This tank holds 16 L of crop chemicals under a drone, and carries 4 kg of batteries and a 0.4 kg pump through 3 g landings. Datum: the ground below the machine's centre, y rearward. It rests on two shelves at z 262, from x ±126 outward and 104 mm wide, with M5 screws at x ±138, y ±32. The battery tray needs M5 at x ±90, y ±62 on a roof at z 359. The pump's M4 holes, 62 x 44 mm apart, lie on a front wall that leans 10 degrees, near y -96, z 150. Openings: filler 80 mm at y 242, z 380, tilted back 13 degrees; outlet 20 mm at y -55, z 112; level probe 16 mm at x 68, y -20, z 134; breather 16 mm at y 116, z 359. Side frames allow x ±157. Yearly need: 300.

Chemicals call for polyethylene, and 300 a year suits rotational moulding: a cheap tool, a hollow body in one piece and no seam. The HDPE wall is 3.2 mm.

The body is faceted with 10 mm edge radii, widest at mid-height and 308 mm across. Two recesses in its flanks form ledges that sit on the shelves, so the liquid's weight presses on plastic and does not hang on screws. A third recess takes the pump. The walls slope in to a flat floor with a small sump, 22 mm below the rest, and the outlet at its lowest level. The filler neck bends out of the back.

No screw may pierce a wetted wall. Twelve pins in the mould leave blind pockets, 9 x 12 mm for M5 inserts and 8 x 10 mm for M4, and the wall forms round them. The openings are cut afterwards in a jig. By its sections it holds about 16 L, to be proved by filling.

The model, in build123d:

```python
"""Tank."""

from functools import cache
from build123d import *

TANK_WALL, TANK_EDGE, TANK_BLEND, TANK_RIM = 3.2, 10, 4, 6
TANK_BOTTOM, TANK_TOP = 134, 359
TANK_ROWS = ((TANK_BOTTOM + TANK_EDGE, 104, -56, 36, 22, 26), (233, 144, -197, 156, 58, 52), (308, 141, -156, 152, 46, 50), (TANK_TOP - TANK_EDGE, 118, -104, 130, 26, 26))
SUMP = (94, -112, -14, 112)        # width, front, rear, floor
LEDGE_X, LEDGE_W, LEDGE_Z = 122, 120, 262
PUMP_WALL, PUMP_LEAN, PUMP_BAY = (-96, 150), 10, (108, 54)         # place of the pump's wall; width and height of its bay
PUMP_SCREWS = [(x, y) for x in (-31, 31) for y in (-18, 26)]
NECK_D, NECK_TOP, NECK_LEAN, NECK_LENGTH, NECK_BEND = 106, (242, 380), 13, 64, 62
NECK_HOLE = 80
OUTLET_Y = -55
OUTLET_D = 20
PROBE_AT = (68, -20)
BREATHER_Y = 116
BUSH_HOLE = 16
INSERT_D, INSERT_LENGTH = {4: 8, 5: 9}, {4: 10, 5: 12}             # M4 and M5 inserts in blind pockets; the wall closes round them
BRACKET_SCREWS = [(138, y) for y in (-32, 32)]
TRAY_SCREWS = [(x, y) for x in (-90, 90) for y in (-62, 62)]
CUT = Mode.SUBTRACT


def level(z):
    return Plane.XY.offset(z)


def mirrored(half):
    """A closed outline from its right half."""
    return [*half, *((-x, y) for x, y in reversed(half))]


def outline(points, plane=Plane.XZ, corner=0):
    with BuildSketch(plane) as sketch:
        Polygon(*points, align=None)
        if corner:
            fillet(sketch.vertices(), corner)
    return sketch.sketch


def discs(d, spots=((0, 0),), plane=Plane.XY):
    with BuildSketch(plane) as sketch:
        with Locations(*spots):
            Circle(d / 2)
    return sketch.sketch


def panel(xs, ys, plane=Plane.XY, corner=0):
    return outline([(xs[0], ys[0]), (xs[1], ys[0]), (xs[1], ys[1]), (xs[0], ys[1])], plane, corner)


def both(size):
    return -size / 2, size / 2


def faceted(corners, radius):
    """Flat facets with rounded edges, standing `radius` outside the given corners."""
    with BuildPart() as body:
        ConvexPolyhedron(corners)
        offset(amount=radius, kind=Kind.ARC)
    return body.part


NECK = Pos(0, *NECK_TOP) * Rot(-NECK_LEAN, 0, 0)        # z along the filler neck
PUMP = Pos(0, *PUMP_WALL) * Rot(90 + PUMP_LEAN, 0, 0)   # z out of the pump's wall, y up along it


def block(xs, ys, zs, edge):
    with BuildPart() as body:
        extrude(panel(xs, ys, level(zs[0])), zs[1] - zs[0])
        fillet(body.edges(), edge)
    return body.part


def neck_body(wall):
    """The filler neck: a straight length, then a bend into the back of the tank."""
    bend = Axis((0, -NECK_BEND, -NECK_LENGTH), (-1, 0, 0))
    with BuildPart() as neck:
        extrude(discs(NECK_D - 2 * wall, plane=level(-NECK_LENGTH)), NECK_LENGTH - wall)
        fillet(neck.edges().sort_by(Axis.Z)[-1], 7 - wall)
        revolve(discs(NECK_D - 2 * wall, plane=level(-NECK_LENGTH)), bend, 90 - NECK_LEAN)
        extrude(discs(NECK_D - 2 * wall, plane=level(-NECK_LENGTH)).rotate(bend, 90 - NECK_LEAN), -NECK_BEND)
    return neck.part.moved(NECK)


@cache
def tank_body(wall=0):
    corners = [(x, y, z) for z, w, front, rear, a, b in TANK_ROWS for x, y in mirrored([(w - a, front), (w, front + a), (w, rear - b), (w - b, rear)])]
    width, front, rear, floor = SUMP
    with BuildPart() as body:
        add(faceted(corners, TANK_EDGE - wall))
        for growth in (neck_body(wall), block(both(width - 2 * wall), (front + wall, rear - wall), (floor + wall, LEDGE_Z - 70), 8 - wall)):
            add(growth)
            fillet(body.edges(Select.NEW), TANK_BLEND + wall)
        ledge = block((LEDGE_X - wall, 220), both(LEDGE_W + 2 * wall), (floor, LEDGE_Z + wall), 4 + wall)
        bay = block(both(PUMP_BAY[0] + 2 * wall), (-100, PUMP_BAY[1] + wall), (-wall, 150), 6 + wall).moved(PUMP)
        for recess in (ledge, ledge.rotate(Axis.Z, 180), bay):
            add(recess, mode=CUT)
            fillet(body.edges(Select.NEW), TANK_RIM - wall)
    return body.part


TRAY_SEATS = [Pos(x, y, TANK_TOP) for x, y in TRAY_SCREWS]
BRACKET_SEATS = [Rot(0, 0, turn) * Pos(x, y, LEDGE_Z) * Rot(180, 0, 0) for turn in (0, 180) for x, y in BRACKET_SCREWS]
PUMP_SEATS = [PUMP * Pos(x, y) for x, y in PUMP_SCREWS]
INSERT_PLACES = {4: PUMP_SEATS, 5: TRAY_SEATS + BRACKET_SEATS}
OUTLET = Pos(0, OUTLET_Y, SUMP[3]) * Rot(180, 0, 0)
PROBE = Pos(*PROBE_AT, TANK_BOTTOM) * Rot(180, 0, 0)
BREATHER = Pos(0, BREATHER_Y, TANK_TOP)


def insert_room(size, grip=0):
    with BuildPart() as room:
        extrude(discs(INSERT_D[size] + 2 * grip), -INSERT_LENGTH[size])
        fillet(room.edges().sort_by(Axis.Z)[0], 1)
    return room.part


def insert_boss(size):
    """The wall that forms round an insert, inside the tank."""
    r, foot, top = INSERT_D[size] / 2 + TANK_WALL, 1 - TANK_WALL, -INSERT_LENGTH[size] - TANK_WALL
    with BuildPart() as boss:
        with BuildSketch(Plane.XZ) as section:
            Polygon((0, 0), (0, top), (r, top), (r + 0.2, foot - 2), (r + 1, foot), (r + 1, 0), align=None)
            fillet(section.vertices().sort_by_distance((r, top, 0))[0], TANK_WALL + 1)
        revolve(axis=Axis.Z)
    return boss.part


through = TANK_WALL + 1
with BuildPart() as tank:
    add(tank_body())
    add(tank_body(TANK_WALL), mode=CUT)
    for place, d in ((NECK, NECK_HOLE), (OUTLET, OUTLET_D), (PROBE, BUSH_HOLE), (BREATHER, BUSH_HOLE)):
        extrude(discs(d, plane=Plane(place)), through, both=True, mode=CUT)
    for size, places in INSERT_PLACES.items():
        with Locations(*places):
            add(insert_boss(size))
            add(insert_room(size), mode=CUT)

result = tank.part
```
